Two thin ball bearings carry a robot's head on its neck, one above the other in a single aluminium bore. This part keeps their outer rings apart.

- Bore of the housing: 23.99 mm, straight through both seats.
- Bearings: 24 mm outside, 5 mm wide. Each inner ring is 17.9 mm outside, and this part must not touch it.
- Between the inner rings lies a sleeve of 17.5 mm diameter and 20 mm length, which turns against this part.
- The outer rings must stand as far apart as the inner ones.
- The laden head weighs under 20 N. That acts along the bearings' axis with the neck upright, and across it with the neck level.
- It is slipped in by hand between the bearings. 10 a year.

The part is a plain ring, turned and parted from 6061 bar. That is the housing's metal, so both grow alike with warmth and the bearings stay seated.

Its length is 20 mm, the same as the inner sleeve's. A longer or shorter ring would push the balls to one side of their tracks.

The outside is 23.89 mm, 0.1 mm under the bore, so it drops in by hand while the bearings are pressed. The inside is 20 mm. That leaves 1.25 mm all round to the turning sleeve, and a wall of 1.9 mm that bears on the outer rings alone. The outer edges are broken by 0.3 mm, so that they neither scrape the bore nor stand on a burr.

The model, in build123d:

```python
"""Pan spacer."""

from build123d import *

PRESS = 0.01  # a bearing's seat is this much smaller than its ring
BEARINGS = {"608": (8, 12.5, 22, 7), "6802": (15, 17.9, 24, 5), "6804": (20, 23.8, 32, 7), "6805": (25, 28.8, 37, 7), "6902": (15, 19.2, 28, 7)}  # bore, inner ring, outside, width
PAN_SPACER = 20


def sleeve_outline(bore, outside, length, edge=0.3):
    r, big = bore / 2, outside / 2
    return [(r, 0), (big - edge, 0), (big, edge), (big, length - edge), (big - edge, length), (r, length)]


PAN_SEAT = (BEARINGS["6802"][2] - PRESS) / 2
PAN_SPACER_OUTLINE = sleeve_outline(20, 2 * PAN_SEAT - 0.1, PAN_SPACER)
outline = PAN_SPACER_OUTLINE

with BuildPart() as part:
    with BuildSketch(Plane.XZ):
        Polygon(*outline, align=None)
    revolve(axis=Axis.Z)

result = part.part
```
